The floor of a tool chest's top compartment carries 10 kg of tools and fits a painted case 508.8 mm wide inside, 20,000 a year. It lies 191.6 mm above the bench on a shelf that runs 21 mm back from the front panel and on two inner walls, located by jig pins 233.2 mm either side of the centre, 50.4 and 170.4 mm ahead of the back wall; the top drawer is 11 mm below. At the centre a lock bar 2.5 mm thick, reaching from 0.4 to 27.9 mm ahead of the back wall, slides up and down through it and may pull forward with 136 N, while the bar's 10 mm spring stands on the floor astride the same opening and a cover 35 mm wide sits against the back wall above.

Ten kilograms over this area is about 880 Pa. Treated as a simply supported flat plate, 0.6 mm DC01 sags about 6 mm, which overstates it and still clears the drawer by 5 mm. So the floor stays plain sheet.

Weld flanges 14 mm long turn up against the ends and back. The back flange is split, leaving 39 mm for the cover. The front edge has no flange and overlaps the shelf by 13 mm for welding.

The bar's slot is 4.5 mm wide, so the 10 mm spring still has a seat on both sides. Its front edge lies 0.4 mm ahead of the bar and takes the pull: 136 N / (2.5 x 0.6 mm) = 91 MPa. Slot and 3.4 mm pin holes are cut with the blank, the flanges are folded, and the tray is coated after welding.

The part in CadQuery (millimetres):

```python
"""Tray. The origin is on the bench under the middle of the case; y points back, and the back wall's inner face is at y = 110.4."""

import math

import cadquery as cq

WIDTH = 510
DEPTH = 222
T = 0.6  # sheet of the case
BEND = 2 * T  # outside radius of a fold
BACK = DEPTH / 2
FACE = T - BACK  # y of the front panel and of the lid's front
OPENING_H = 191
LAP = 14
TRAY_Z = OPENING_H + T
BLIND_HOLE = 3.4
PAN_W = 456
PAN_D = 190
SHUT_Y = 2 - BACK
SLIDE_GAP = 13.2
WALL_X = PAN_W / 2 + SLIDE_GAP
LEG_Y = (-60, 0, 60)
PILOT_X = 8  # the welding jig's pins pass through wall flanges, bottom and tray
PILOTS = [(s * (WALL_X - PILOT_X), y) for s in (-1, 1) for y in LEG_Y[::2]]
LOCK_PLAY = 1.5
NOSE_Y = SHUT_Y + PAN_D + LOCK_PLAY
BAR_T = 2.5
GUIDE_PLAY = 0.4


def flange(width, length, corner):
    """A flange folded up from an edge along x, with y pointing out of the sheet."""
    k = math.sqrt(0.5)
    r = BEND - T
    return (
        cq.Workplane("YZ", origin=(-width / 2, 0, 0))
        .moveTo(0, 0)
        .threePointArc((BEND * k, BEND - BEND * k), (BEND, BEND))
        .lineTo(BEND, BEND + length)
        .lineTo(BEND - T, BEND + length)
        .lineTo(BEND - T, BEND)
        .threePointArc((r * k, BEND - r * k), (0, T))
        .close()
        .extrude(width)
        .edges("|Y")
        .fillet(corner)
    )


width, front, back = WIDTH - 2 * (T + BEND), FACE + 8, BACK - T - BEND
middle = (front + back) / 2

sheet = cq.Workplane("XY", origin=(0, middle, TRAY_Z)).rect(width, back - front).extrude(T)
# the lock bar and its hooks pass here
notch = (
    cq.Workplane("XY", origin=(0, back, TRAY_Z))
    .rect(BAR_T + 2, 2 * (back - NOSE_Y + GUIDE_PLAY))
    .extrude(T)
)
pilots = (
    cq.Workplane("XY", origin=(0, 0, TRAY_Z))
    .pushPoints(PILOTS)
    .circle(BLIND_HOLE / 2)
    .extrude(T)
)
tray = sheet.cut(notch).cut(pilots)

side_flange = flange(back - front - 3, LAP, corner=2)
back_flange = flange(width / 2 - 21, LAP, corner=2)
for s in (-1, 1):
    tray = tray.union(
        side_flange.rotate((0, 0, 0), (0, 0, 1), -90 * s).translate((s * width / 2, middle, TRAY_Z))
    )
    tray = tray.union(back_flange.translate((s * (width / 4 + 9), back, TRAY_Z)))

result = tray
```
